Opposite each servo horn of a small walking robot, the leg bracket ends in a lug 3 mm thick with a 6.5 mm bore, chamfered 0.3 mm at both ends, and 13 mm outside diameter, which must turn freely against the flat wall of the servo box. The bearing wanted here is held to that wall by an M3 screw with a head 5.5 mm across flats, through a teardrop hole that is 4.4 mm wide at the surface, with its peak 2.8 mm from the centre. It guides the lug through at most 90° of slow swing, carries about 2 N across the axis and at the same time 2 N along it, in either direction, and keeps most of that push off the servo's shaft; each robot has four, 120 a year.

If the screw clamped the lug itself, the joint would bind. The bush is therefore longer than the lug is thick: its running part measures 3.6 mm, so the screw pulls the bush hard against the box and leaves the lug 0.3 mm at each face.

The running diameter is 6.2 mm in the 6.5 mm bore. At 2 N and slow swings, plastic on plastic is enough, and a ball bearing would only add cost. The bore is 3.4 mm for the M3 screw, which leaves a wall of 1.4 mm. After a 0.3 mm lead-in the end face is still 5.6 mm across and bears round the 4.4 mm hole, save at the teardrop's peak, which just reaches the edge of the face.

A flange 9.5 mm wide and 1 mm thick overlaps the lug's bore by 1.5 mm all round, of which 1.2 mm bears outside the bore's chamfer, and takes the pull away from the box. The box wall takes the push toward it.

It prints in PLA upright on its flange, in layers of 0.1 mm, so that the running face comes out round.

CAD program (CadQuery, mm):

```python
"""Pivot bush. Clamped to the servo box by its screw. The bracket's lug turns on it, between box and flange, and so spares the horn a push or pull along the shaft. Here it stands on its flange, whose outer face is z = 0; its top meets the box"""

import cadquery as cq

LEAD_IN = 0.3
RUN = 0.3  # clearance of a part that moves
CLEARANCE = 3.4
BAR = 3  # thickness of the leg bracket and its lug; the bracket prints solid, and bears a stalled servo twice over; a hand that forces a foot sideways breaks the bracket, and it is printed anew
BUSH = 6.2
BUSH_BORE = CLEARANCE
BUSH_LENGTH = BAR + 2 * RUN
FLANGE, FLANGE_THICK = 9.5, 1  # of the bush

bush = (
    cq.Workplane("XY")
    .circle(FLANGE / 2)
    .extrude(FLANGE_THICK)
    .faces(">Z")
    .workplane()
    .circle(BUSH / 2)
    .extrude(BUSH_LENGTH)
    .faces(">Z")
    .edges()
    .chamfer(LEAD_IN)
    .faces(">Z")
    .workplane()
    .hole(BUSH_BORE)
)

result = bush
```
